A drinks cabinet keeps its water and its electrics in separate bays. This part stands between them and also carries equipment on both faces. 100 a year.

Heights are from the floor; y runs from the cabinet's middle to the rear.

- Joins a lower frame tube (top at 84.5) to an upper one (underside at 863); both are 780 long, centred.
- Dry side: two 500 mm equipment rails at heights 690 and 440, each with screws at y −240, 0 and 240; 7 kg in all.
- Dry side: an M6 × 25 earth stud, welded on at y 320, height 600, for three lugs.
- Wet side: pump at y 150 and filter head at y 340, both at height 760, each with two screws 60 apart; about 2 kg.
- Wet side: one end of a shelf at height 510, welded on, bearing about 8 kg.
- All equipment is fixed with 4.2 mm tapping screws.
- One grommeted cable way for a 40 mm hole, at y 320, height 800.
- Wiring also passes round the front edge.
- Damp air on one side.

The gap between the two tubes fixes the height at 778.5 mm. I make the part a flat sheet that fills it and is welded to both tubes. It then braces the frame as a shear panel as well as parting the bays.

It is 760 wide, 10 short of the tubes' ends on each side, which leaves the wiring its way round the front. Bare, just as the laser leaves it, that front edge can chafe the wires. So it gets a push-on edge trim for 2 mm sheet over its full height between the welds, fitted after coating and before the wires are laid. The trim is bought by the metre and isn't drawn.

The sheet is 2 mm DC01. The tapping screws cut their thread straight into 3.4 mm holes, so nobody needs to reach a nut on the wet side. It weighs 0.76 × 0.7785 × 2 × 7.85 = 9.3 kg, which one person can hold for tacking.

Everything is cut by laser in one go: six rail holes, four for pump and filter, and the 40 mm way. That way sits high, at 800, well above any water standing on the floor. There are no folds; the tubes stiffen the top and bottom edges, and coating with the frame looks after the damp. The earth stud needs no hole: it is welded on before coating and masked, so that its lugs get bare metal. Without it, a loose mains wire could make the whole sheet live. The stud is a bought piece of its own, so it isn't drawn here.

The part in FreeCAD (millimetres):

```python
"""Divider. Parts the wet bay from the dry one, braces the frame and carries the electrics."""

import FreeCAD as App
import Part
from FreeCAD import Vector

COUNTER = 930  # counter above the floor
TOP_T = 12
BACKER_T = 15
SKIN_T = 1.5
SKIN_BOTTOM = 35
BACKER_Z = COUNTER - TOP_T - BACKER_T
TUBE = 40
FRAME_BOTTOM = SKIN_BOTTOM + SKIN_T
PILOT = 3.4
CASTOR_PLATE_T = 8
TRAY_Z = FRAME_BOTTOM + TUBE + CASTOR_PLATE_T
DIVIDER_T, DIVIDER_W = 2, 760  # a push-on trim, not drawn, covers the front edge, where wires pass
DIN_Z = (690, 440)
DIN_SCREWS = (-240, 0, 240)
PUMP_AT, FILTER_AT, WET_SCREWS = (150, 760), (340, 760), 60  # y and z on the divider: the filter hangs just inside the door
SERVICE_HOLE = 40
DIVIDER_WAY = (320, 800)
DIVIDER_H = BACKER_Z - TUBE - TRAY_Z
DIN_HOLES = [(y, z) for z in DIN_Z for y in DIN_SCREWS]
WET_HOLES = [(y + way * WET_SCREWS / 2, z) for y, z in (PUMP_AT, FILTER_AT) for way in (-1, 1)]


def hole(diameter, y, z):
    return Part.makeCylinder(diameter / 2, DIVIDER_T + 2, Vector(-DIVIDER_T / 2 - 1, y, z), Vector(1, 0, 0))


divider = Part.makeBox(DIVIDER_T, DIVIDER_W, DIVIDER_H, Vector(-DIVIDER_T / 2, -DIVIDER_W / 2, TRAY_Z))
holes = [hole(PILOT, y, z) for y, z in DIN_HOLES + WET_HOLES]
holes.append(hole(SERVICE_HOLE, *DIVIDER_WAY))
divider = divider.cut(holes)

result = divider
Part.show(result)
```
